- Keeps a rubber vapour hose from working off a plain steel tube on a motorcycle engine.
- Tube: 5 mm outside diameter with a straight end. The part sits flush with that end, is brazed there, and may cover at most 5 mm of the tube.
- Hose: 3/16 inch (4.8 mm) bore, pushed on by hand over the part, then clipped behind it.
- Loads: engine vibration and the occasional tug on the hose.
- Surroundings: fuel vapour, road spray, -40 to 120 °C.
- Quantity: 100,000 a year.

The hose should go on easily and come off hard, so the ring has a different shape at each end. Toward the tube's open end it tapers from 6.6 to 6.2 mm over 1 mm, and from there a 0.8 mm chamfer at 45° runs across ring and tube. The chamfer is cut after brazing. Without it the taper runs on to a blunt 5.9 mm face, and the hose's 4.8 mm bore must stretch 1.1 mm before it reaches the taper. The cut brings the face down to 4.6 mm, inside the hose's bore, and leaves 0.5 mm of the tube's 0.7 mm wall. The tube's designer is asked to draw the tube's share of it, 0.2 mm off the outer edge. Behind a 2 mm cylindrical land it drops almost square to the tube, with only a 0.2 mm chamfer, and the clipped hose catches on that shoulder.

The bore is 5.06 mm. This leaves 0.03 mm a side on the tube for braze to flow into. The ring is headed 4 mm long and brazed flush with the tube's end; the chamfer leaves 3.8 mm of it on the tube.

The ring is cold headed from C10C steel, which wastes little metal at this volume and brazes to a steel tube. Everything lies on one axis with no groove, so the punch and die can release it. Zinc plating protects it from spray. Ring and tube are plated together after brazing and chamfering, since brazing heat would burn zinc off as harmful fume.

CAD program (CadQuery, mm):

```python
"""Hose bead. A ring brazed on the end of the tube (the nipple).
Its axis is y: the shoulder is at y = 0 and the tube's open end at y = 4."""

import cadquery as cq

NIPPLE_D = 5
BEAD_R = 3.3
BEAD_L = 4
BEAD_IN = NIPPLE_D / 2 + 0.03
CUT = 0.8  # 45 degree chamfer across ring and tube, cut after brazing; as headed, the taper runs on to 5.9 across at y = 4
CUT_R = BEAD_R - 0.35 * (BEAD_L - CUT - 2.2) / (BEAD_L - 2.2)  # where the chamfer meets the taper
BEAD = [(BEAD_IN, 0), (BEAD_R - 0.2, 0), (BEAD_R, 0.2), (BEAD_R, 2.2), (CUT_R, BEAD_L - CUT), (BEAD_IN, BEAD_L - CUT + CUT_R - BEAD_IN)]

result = cq.Workplane("XY").polyline(BEAD).close().revolve(360, (0, 0, 0), (0, 1, 0))
```
